- Separates returning oil from the pump's suction in a shear's hydraulic tank, so that air and dirt can settle out.
- The tank is a long trough, 554 mm wide inside, with bottom corners of 12 mm radius. The baffle stands across it.
- Datum: the tank's floor. The oil stands 199 mm deep, and the lid's underside is at 260 mm.
- Flow: 58 l/min from the return side to the suction side.
- The drain is on the suction side only, yet the whole tank must empty through it.
- A hatch opens above the baffle; a hand has to reach both sides.
- Needed: 60 a year.

The oil should cross slowly near the surface, not run straight along the floor. The baffle is therefore 160 mm high and lets the oil spill over its top in a layer 39 mm deep. Over 554 mm of width, 58 l/min then moves at 4.5 cm/s at most.

Both bottom corners are cut off by 50 mm. The openings clear the trough's bends, so the plate needs no rounded corners to fit, and they let the return side empty towards the drain.

The top edge stays 100 mm under the lid, which leaves room for a hand to pass over it when the tank is cleaned. Left as the laser cuts them, the edges would be sharp and could cut that hand, so those along the top and the two corner cuts are broken by 0.4 mm on both faces before the plate is welded in. With almost the same oil level on both sides there is little load, so 6 mm S235 is ample and welds easily to the trough. It is a flat laser-cut piece with no bends.

CAD program (FreeCAD, mm):

```python
"""Tank baffle.

x runs along the tank, y across it and z up. The tank's floor is z = 1248, and its inner walls are y = 628 and y = 1182.
"""

import FreeCAD as App
import Part
from FreeCAD import Vector

X = Vector(1, 0, 0)
TANK_FRONT = 620
TANK_BACK = 1190
TANK_LOW = 1240
TANK_TOP = 1520
TANK_T = 8
LID_T = 12
BAFFLE_T = 6
BAFFLE_DOWN = 100
BAFFLE_SNIPE = 50
EDGE_BREAK = 0.4  # on the cut edges that a hand meets, dressed before welding


def along_x(points, start, end):
    """Extrudes a section drawn in y and z."""
    corners = [Vector(start, y, z) for y, z in points]
    section = Part.Face(Part.makePolygon(corners + corners[:1]))
    return section.extrude(X * (end - start))


def span(size, middle=0):
    return middle - size / 2, middle + size / 2


LID_LOW = TANK_TOP - LID_T

front, back, low = TANK_FRONT + TANK_T, TANK_BACK - TANK_T, TANK_LOW + TANK_T
top, snipe = LID_LOW - BAFFLE_DOWN, BAFFLE_SNIPE
baffle = along_x([(front, top), (front, low + snipe), (front + snipe, low), (back - snipe, low), (back, low + snipe), (back, top)], *span(BAFFLE_T))

# The edges that aren't welded: along the top and the two corner cuts
bare = [edge for edge in baffle.Edges if front + 1 < edge.CenterOfMass.y < back - 1 and edge.CenterOfMass.z > low + 1]
baffle = baffle.makeChamfer(EDGE_BREAK, bare)

result = baffle
Part.show(result)
```
